We need the lid of a 2U power shelf. It closes the top, ties the front wall and rear panel together, and carries the upper guides of three modules. Indoor use, visible from above, 1,500 a year.

Measure x from mid-width (right from behind), y forward from the tray's rear edge, z up from its underside.

- Top face at z 88; the rack slot ends at 88.9.
- Tray sides: inner faces x ±216, holes y 60/185/310/435, z 73.
- Front wall: inner face y 455.5, top z 85.5, holes x −173.5/−42.5/88.5, z 78.
- Rear panel: inner face y 0, holes z 80, x −139.8/−63.5/−32/−0.5/11.7/144.5/163.2.
- Modules: tops at z 79.
- Module guides: holes x −109/22/153 ±39, y 116/441.
- Controller guide: holes (−205.5, 442.5), (−188, 451).
- Cross wall's side flanges: x ±215.8, y 84.5 to 101.5, up to z 78.

1. The cover is 1.52 mm 5052 aluminium, punched, folded on four sides and powder coated black, with nut seats left bare for earthing.
2. Its skirts drop inside the tray's sides with 0.2 mm of room each. They are 22 mm high, enough to hold the pressed-in nuts at z 73.
3. The cross wall's flanges stand where the skirts would run. Each skirt is notched there with 1 mm of room and stays whole above z 79.
4. The rear lip is 14 mm high and holds the seven nuts for the rear panel. The front lip is only 7 mm, to stay above the modules, and drops to 16 mm in three 14 mm tabs that hold the nuts.
5. Over the controller there is no front lip, and the top runs on to y 457.
6. Guide screws sit in countersinks, so no head stands above the 88 mm face.

The part in CadQuery (millimetres):

```python
"""Cover."""

import math

import cadquery as cq

WIDTH, DEPTH, HEIGHT = 432, 457, 88  # EIA-310 2U, passes the 450 between rack posts
HALF = WIDTH / 2
T = 1.52  # all aluminium sheet; bent at a radius of one thickness
BEND = 2 * T
RELIEF, NOTCH = 2, 4  # width and depth of a bend relief
FIT = 0.2  # a side, between a folded piece and what it lies in
SKIRT_H = 22
COVER_LIP_H = 14
TAB_W = 14
FRONT_TAB_H = 16
FRAME_X = (-211, 211)
SILL_H = 7
TIE_Z = 78  # screws from the tray's front wall into the cover's front lip
SIDE_SCREW_Y, SIDE_SCREW_Z = (60, 185, 310, 435), 73
SINK_D, SINK_HOLE = 6.3, 4.1  # ISO 15065: the largest ISO 7046 M3 head lies flush, and the shelf stays within 2U
CLINCH_HOLE = 4.2
BAY_PITCH = 131
BAY_X = [22 + BAY_PITCH * i for i in (-1, 0, 1)]  # middle of each module
GUIDE_Y, GUIDE_SCREWS = 278.5, (78, 325)
LOCK_X = -64.5
CROSS_Y = 101.5
CROSS_LIP = 17
CROSS_SIDE_Z = (8, 78)
CROSS_ROOM = 1  # round the cross wall's side flanges, in the cover's skirts
LAP_SCREW_X = 144.5
PANEL_SCREW_X = [11.7 + 151.5 * i for i in (-1, 0, 1)]
PANEL_SCREW_Z = (7.5, 80)
LIP_SCREW_X = [-32 + 31.5 * i for i in (-1, 0, 1)]
RAIL_SCREWS = [(-205.5, 442.5), (-188, 451)]
X, Y, Z = cq.Vector(1, 0, 0), cq.Vector(0, 1, 0), cq.Vector(0, 0, 1)


def four(pitches, x=0, y=0):
    return [(x + i * pitches[0] / 2, y + j * pitches[1] / 2) for i in (-1, 1) for j in (-1, 1)]


TOP_SCREWS = [p for x in BAY_X for p in four(GUIDE_SCREWS, x, GUIDE_Y)]
SIDE_SCREWS = [(y, SIDE_SCREW_Z) for y in SIDE_SCREW_Y]
HIGH_SCREWS = [(x, PANEL_SCREW_Z[1]) for x in LIP_SCREW_X + PANEL_SCREW_X + [LAP_SCREW_X]]
TAB_X = [x + LOCK_X for x in BAY_X]
COVER_FRONT_X = (TAB_X[0] - TAB_W / 2, FRAME_X[1])
TIE_SCREWS = [(x, TIE_Z) for x in TAB_X]


def block(xs, ys, zs):
    """A box between three pairs of coordinates."""
    size = (xs[1] - xs[0], ys[1] - ys[0], zs[1] - zs[0])
    return cq.Workplane("XY", origin=(xs[0], ys[0], zs[0])).box(*size, centered=False)


def about(middle, width):
    return middle - width / 2, middle + width / 2


def flange(corner, out, up, width, height, t=T):
    """A square bend and its leg. corner: the middle of the outside corner line."""
    s = math.sqrt(0.5)
    return (
        cq.Workplane(cq.Plane(origin=corner, xDir=out, normal=out.cross(up)))
        .moveTo(-2 * t, 0)
        .threePointArc((-2 * t + 2 * t * s, 2 * t - 2 * t * s), (0, 2 * t))
        .lineTo(0, height)
        .lineTo(-t, height)
        .lineTo(-t, 2 * t)
        .threePointArc((-2 * t + t * s, 2 * t - t * s), (-2 * t, t))
        .close()
        .extrude(width / 2, both=True)
    )


lip_w, front = WIDTH - 2 * NOTCH, DEPTH - T
sheet_z = (HEIGHT - T, HEIGHT)
cover = (
    block(about(0, WIDTH - 2 * (FIT + BEND)), (NOTCH, front - NOTCH), sheet_z)
    .union(block(about(0, lip_w), (BEND, NOTCH), sheet_z))
    .union(block(COVER_FRONT_X, (front - NOTCH, front - BEND), sheet_z))
    .union(block((-lip_w / 2, COVER_FRONT_X[0] - RELIEF), (front - NOTCH, DEPTH), sheet_z))  # over the controller
)
for side in (-1, 1):
    cover = cover.union(
        flange((side * (HALF - FIT), front / 2, HEIGHT), X * side, -Z, front - 2 * NOTCH, SKIRT_H)
    )

# notches for the cross wall's side flanges, behind the tray's sides
cover = cover.cut(
    block(
        (-HALF, HALF),
        (CROSS_Y - CROSS_LIP - CROSS_ROOM, CROSS_Y + CROSS_ROOM),
        (0, CROSS_SIDE_Z[1] + CROSS_ROOM),
    )
)

cover = cover.union(flange((0, 0, HEIGHT), -Y, -Z, lip_w, COVER_LIP_H))
cover = cover.union(
    flange((sum(COVER_FRONT_X) / 2, front, HEIGHT), Y, -Z, COVER_FRONT_X[1] - COVER_FRONT_X[0], SILL_H)
)
for x in TAB_X:  # the lip drops round each nut
    cover = cover.union(block(about(x, TAB_W), (front - T, front), (HEIGHT - FRONT_TAB_H, HEIGHT - SILL_H)))

cover = (
    cover.copyWorkplane(cq.Workplane("XY", origin=(0, 0, HEIGHT)))
    .pushPoints(TOP_SCREWS + RAIL_SCREWS)
    .cskHole(SINK_HOLE, SINK_D, 90)
)

side_holes = cq.Workplane("YZ").pushPoints(SIDE_SCREWS).circle(CLINCH_HOLE / 2).extrude(HALF, both=True)
high_holes = cq.Workplane("XZ").pushPoints(HIGH_SCREWS).circle(CLINCH_HOLE / 2).extrude(BEND, both=True)
tie_holes = (
    cq.Workplane("XZ", origin=(0, DEPTH, 0))
    .pushPoints(TIE_SCREWS)
    .circle(CLINCH_HOLE / 2)
    .extrude(2 * BEND)
)

result = cover.cut(side_holes).cut(high_holes).cut(tie_holes)
```
